A ball nut must push a pump piston 12 mm without turning; this part joins the two. Distances run back from its pushing face, with the drive retracted.

- Piston: its holder offers a flat 5 mm tip on the axis. The push is 1,062 N in work and an estimated 1.83 kN in a stall, with 1.3 N·m on the nut.
- Ball nut: body 18 mm round, at 16 to 46 mm; behind it four 4.5 mm flange holes on a 27 mm circle at 30, 150, 210 and 330°.
- Screw: 10 mm round, ending at 4 mm.
- Barrel: anodised 36 mm bore. A slot in its top, 5.06 mm wide, takes a 5 mm guide at 26 mm, and its ends limit the travel.
- Ahead: a 1 mm bulkhead, front face at 0, opening 22.1 mm; 0.5 mm further on, a housing, opening 15.5 mm.
- Yearly need: 4,000.

I turn the ram from 303, which cuts freely and suits its many bores and threads. The body is 35.94 mm across and 32 mm long, so it slides in the barrel with 0.06 mm of play.

The nut sits in an 18 mm bore and is screwed to four M4 threads in the rear face. An 11 mm bore runs on and clears the screw's end by 1 mm. It leaves a 3 mm end wall, where a stall gives a shear of 1,830 / (π × 5 × 3) = 39 MPa. The 14 mm nose passes the housing's opening with 0.75 mm all round.

A 5 mm dowel, pressed 7 mm deep into a reamed hole, runs in the slot. At the bore's 18 mm radius it holds 1,300 / 18 = 72 N. If it dents the slot's front end, a 19 mm collar meets the housing 0.5 mm past the stroke, before the body reaches the thin bulkhead.

The model, in OpenSCAD:

```openscad
// Ram.

$fn = 96;

RAM_D = 36;
RAM_Z = -46;
PIN_Z = -26;
NUT_L = 30;
PITCH = 0.7;  // M4
eps = 0.01;

// Revolves a list of [diameter, z] about z.
module turned(profile) {
    rotate_extrude()
        polygon([
            [0, profile[0][1]],
            for (p = profile) [p[0] / 2, p[1]],
            [0, profile[len(profile) - 1][1]]
        ]);
}

// A stepped bore from its mouth at the origin up along z; steps: [diameter, depth]
module drill(steps) {
    for (s = steps)
        translate([0, 0, -eps])
            cylinder(d = s[0], h = s[1] + eps);
}

module tapped(d, depth) {
    drill([[d - PITCH, depth + 3 * PITCH], [d, depth]]);
}

NUT_BOLTS = [for (a = [30, 150, 210, 330]) 13.5 * [cos(a), sin(a)]];
RAM = [
    [RAM_D - 1, RAM_Z],
    [RAM_D - 0.06, RAM_Z + 0.5],
    [RAM_D - 0.06, -14.5],
    [RAM_D - 1, -14],
    [19, -14],
    [19, -12],
    [15, -12],
    [14, -11.5],
    [14, -0.5],
    [13, 0]
];

difference() {
    turned(RAM);

    translate([0, 0, RAM_Z])
        drill([[11, -RAM_Z - 3], [18, NUT_L + 0.5]]);

    for (p = NUT_BOLTS)
        translate([p[0], p[1], RAM_Z])
            tapped(4, 8.5);

    translate([0, RAM_D / 2, PIN_Z])
        rotate([90, 0, 0])
            drill([[4.8, 7.8], [4.98, 7]]);
}
```
